The open face of a robot car's wheel needs a light ring that finishes its look. It lies in a round recess of the ABS hub. Taking the flat seat of that recess as datum, the wall round it has a radius of 17.1 mm, the seat runs inward to a radius of 11.6, and the hub's rim stands 3.5 mm higher; nothing may rise above the rim. Three 2 mm holes go through the 1.6 mm thick seat at a radius of 14.9 mm, 120° apart, and may be used. The wheel turns at 200 rpm indoors and is handled by pupils. Four go on each car, 20,000 a year.

There is no load to speak of, so looks, centring and a cheap joint decide. I mould the ring in ABS, the hub's own plastic, and the two cement well.

It is 34 mm across, with a 0.1 mm gap all round in the recess. The bore is 25.5 mm, so the whole underside lies on the seat. The face is gently crowned up to 1.6 mm, which leaves it 1.9 mm below the rim and out of reach of most scuffs.

Three 1.8 mm pegs enter the hub's holes and centre the ring while the cement sets. They are 1.6 mm long, as deep as the seat is thick, so they do not stick out behind. Their ends are chamfered to find the holes. The face forms in one half of the mould and the pegs in the other, without slides.

CAD program (CadQuery, mm):

```python
"""Trim ring."""

import cadquery as cq

RING_R = 17
RING_BORE_R = 12.75
WEB = 1.6
RING_PEG_R, RING_PEG = 14.9, 2

ring = (
    cq.Workplane("XZ")
    .moveTo(RING_R, 1.3)
    .threePointArc((RING_R - 1.6, 1.6), (RING_BORE_R, 1))
    .lineTo(RING_BORE_R, 0)
    .lineTo(RING_R, 0)
    .close()
    .revolve(360, (0, 0, 0), (0, 1, 0))
)

# pegs that centre it while the cement sets
pegs = (
    cq.Workplane("XY")
    .polarArray(RING_PEG_R, 60, 360, 3)
    .circle((RING_PEG - 0.2) / 2)
    .extrude(-WEB)
)

ring = ring.union(pegs).faces("<Z").edges().chamfer(0.3)

result = ring
```
